- The running surface of a small swivelling front wheel on a 15.3 kg garden robot.
- Datum: the wheel's axle and mid-plane.
- The axle runs 47 mm above the floor.
- Hub: two halves that are screwed together sideways. Together they form a seat 82 mm across and 36 mm wide, between flanges 86 mm across and 3 mm thick.
- Fork legs stand 24 mm to each side of the mid-plane; grass must not jam there.
- Load: up to 150 N, rolling or turning on the spot.
- Grass, gravel and paving, sun, −20 °C in storage.
- Replaceable without glue.
- 8,000 a year.

The split hub makes this simple: the tread is a plain ring, laid on one half and trapped by the other. It is compression moulded in EPDM, which stands sun and frost.

Its bore is 79.8 mm for a seat of 82 mm, so it is stretched by 2.8% and grips without glue. The inner part is 36 mm wide and fills the seat between the flanges, which hold it sideways when the wheel is scrubbed round.

Outside the seat the rubber widens to 41 mm and lies over both flanges, so paving meets rubber and not plastic. That still leaves 3.5 mm to each fork leg. On the hub, the outside is 94 mm across in the middle and about 91 mm at the edges. On hard ground only the crown touches, so the wheel swivels with less scrubbing.

The stretch also widens the outside. A tread moulded 94 mm across would be about 96 mm across on the hub, so the axle would run about 0.9 mm too high, and the rubber would stand about 1 mm off the flanges. So every radius but the bore's is moulded 1 mm smaller than it is on the hub: 92 mm across in the middle, about 89 mm at the edges and 84.2 mm where the rubber lies over the flanges. The stretch brings that last size to about 86.3 mm, over flanges of 86 mm.

CAD program (OpenSCAD, mm):

```openscad
// Caster tread.

$fn = 256;

SKIN = 3;  // thickness of the hub's flanges
CASTER_R = 47;
CASTER_W = 42;
TREAD_STRETCH = 1.1;
TREAD_SWELL = 1;  // how far the stretch moves all but the bore outward; they are moulded that much smaller

face = CASTER_W / 2;
seat = CASTER_R - 6;
// radii as moulded, over the flanges and in the middle
lap = seat + 2.1 - TREAD_SWELL;
crown = CASTER_R - TREAD_SWELL;

function unit(v) = v / norm(v);

// The arc of radius r that rounds corner b on a clockwise path from a to c.
function bend(a, b, c, r, steps = 16) =
    let (
        come = unit(b - a),
        go = unit(c - b),
        start = atan2(come[1], come[0]),
        turn = atan2(go[1], go[0]) - start,
        centre = b + unit(go - come) * r / cos(turn / 2)
    )
    [for (k = [0 : steps])
        let (t = start + 90 + turn * k / steps)
        centre + r * [cos(t), sin(t)]];

// Half a section (radius, z), from the bore over the rim to the crown.
rim = [lap, face - 0.5];
shoulder = [crown - 1.6, face - 0.5];
brow = [crown, 6];

half = concat(
    [[seat - TREAD_STRETCH, face - SKIN], [lap, face - SKIN], rim],
    bend(rim, shoulder, brow, 1.5),
    bend(shoulder, brow, [crown, -6], 60)
);

module tread() {
    rotate_extrude()
        polygon(concat(
            half,
            [for (k = [len(half) - 1 : -1 : 0]) [half[k][0], -half[k][1]]]
        ));
}

tread();
```
